We need a deck that hangs under a delivery drone and carries its computer and radios. Take x across and y toward the tail from the aircraft's centre, in mm. Four 6 mm posts with M3 threads come down at (±44, −4) and (±44, 92).

- On top: a computer with M2.5 feet at (−5 and 53, 19.5 and 68.5).
- Underneath: a radio with M3 threads at (56, 57) and (16, 31), and a modem at (−18, 57) and (−58, 31).
- Three antennas hang from 6.35 mm threaded necks at (68, 95), (−94, 110) and (−88, 66).

Leads cross between top and underside near y = 2 and y = 87, within 25 mm of the centre line. Everything together weighs 0.27 kg; landings reach three times that. Stay within x ±110 and y −30 to 130: the legs and the battery's release knob lie beyond. Keep clear, too, of a fourth antenna, 10 mm thick, that hangs from the tray above at (90, 72), and of two leads that pass down near (86, 38) and (91, 43). It sees damp and dust. 200 a year.

The deck holds light units in one plane, close to antennas, so I want a flat sheet that doesn't conduct. Phenolic laminate, 2.5 mm thick, is routed to outline with all holes in one setting and needs no tool at 200 a year.

A hard landing puts 0.27 × 9.81 × 3 = 8 N on it. Taken at the middle of the 96 mm between posts, that is 190 N mm, or about 1.2 MPa across the 156 mm body.

The body ends at x = ±78, which leaves 7 mm to the tray's antenna. Of the deck's own antennas only the two at −94 and −88 lie outside it, so one ear reaches out to −104 for them. It ends at y = 120, clear of the release knob. Two slots, 56 mm wide and 14 and 16 mm long, let the leads through at y = 1 and y = 88. Antenna holes are 6.5 mm, M3 holes 3.4 mm and M2.5 holes 2.9 mm. Corners of the outline are rounded to 3 mm.

CAD program (FreeCAD, mm):

```python
"""Radio deck."""

import FreeCAD as App
import Part
from FreeCAD import Vector

CLEAR = {2: 2.4, 2.5: 2.9, 3: 3.4, 4: 4.5, 5: 5.5}
PLATE_T = 2.5
TRAY_Z = 342.5
DECK_Z = 305
PLATE_CORNER = 3
DECK_POST_AT = ((44, -4), (44, 92))
DECK_OUTLINE, DECK_EAR = ((60, -14), (78, 10), (78, 104)), ((-58, 104), (-70, 120), (-104, 120), (-104, 98), (-97, 82), (-97, 52), (-78, 48))
COMPUTER_AT, COMPUTER_SCREW_AT = (24, 44), (29, 24.5)
RADIO_AT, MODEM_AT, RADIO_SCREW_AT = (36, 44), (-38, 44), (20, 13)
SMA_HOLE = 6.5
ANTENNA_AT = {"left paddle": (68, 95, DECK_Z, 15, 31), "right paddle": (-94, 110, DECK_Z, 180, 2), "left rod": (90, 72, TRAY_Z, 0, 34), "right rod": (-88, 66, DECK_Z, 180, 0)}


def four(x, y, about=(0, 0)):
    return [(about[0] + i * x, about[1] + j * y) for i in (1, -1) for j in (1, -1)]


def pair(x, y):
    return [(x, y), (-x, y)]


def mirrored(half):
    return [*half, *((-x, y) for x, y in reversed(half))]


def outline(points, corner=0):
    corners = [Vector(x, y, 0) for x, y in points]
    face = Part.Face(Part.makePolygon(corners + corners[:1]))
    solid = face.extrude(Vector(0, 0, PLATE_T))
    if corner:
        upright = [e for e in solid.Edges if e.BoundBox.ZLength > PLATE_T / 2]
        solid = solid.makeFillet(corner, upright)
    return solid


def rounds(points, d, low, high):
    """Cylinders at points, from low to high."""
    return [Part.makeCylinder(d / 2, high - low, Vector(x, y, low)) for x, y in points]


DECK_POSTS = [p for at in DECK_POST_AT for p in pair(*at)]
RADIO_SCREWS = [(x + s * RADIO_SCREW_AT[0], y + s * RADIO_SCREW_AT[1]) for x, y in (RADIO_AT, MODEM_AT) for s in (1, -1)]
COMPUTER_SCREWS = four(*COMPUTER_SCREW_AT, about=COMPUTER_AT)


def plate(shape, drilled, windows=()):
    """A routed plate. drilled: {diameter: points}; windows: (x, y, width, length, corner)."""
    cuts = []
    for x, y, width, length, corner in windows:
        window = outline(mirrored([(width / 2, -length / 2), (width / 2, length / 2)]), corner)
        cuts.append(window.translated(Vector(x, y, 0)))
    for d, points in drilled.items():
        cuts += rounds(points, d, 0, PLATE_T)
    return shape.cut(cuts)


def antenna_holes(level):
    return [(x, y) for x, y, z, *_ in ANTENNA_AT.values() if z == level]


drilled = {CLEAR[3]: DECK_POSTS + RADIO_SCREWS, CLEAR[2.5]: COMPUTER_SCREWS, SMA_HOLE: antenna_holes(DECK_Z)}
edge = mirrored(DECK_OUTLINE)

result = plate(outline([*edge[:3], *DECK_EAR, *edge[4:]], PLATE_CORNER), drilled, [(0, 88, 56, 16, 6), (0, 1, 56, 14, 6)])
Part.show(result)
```
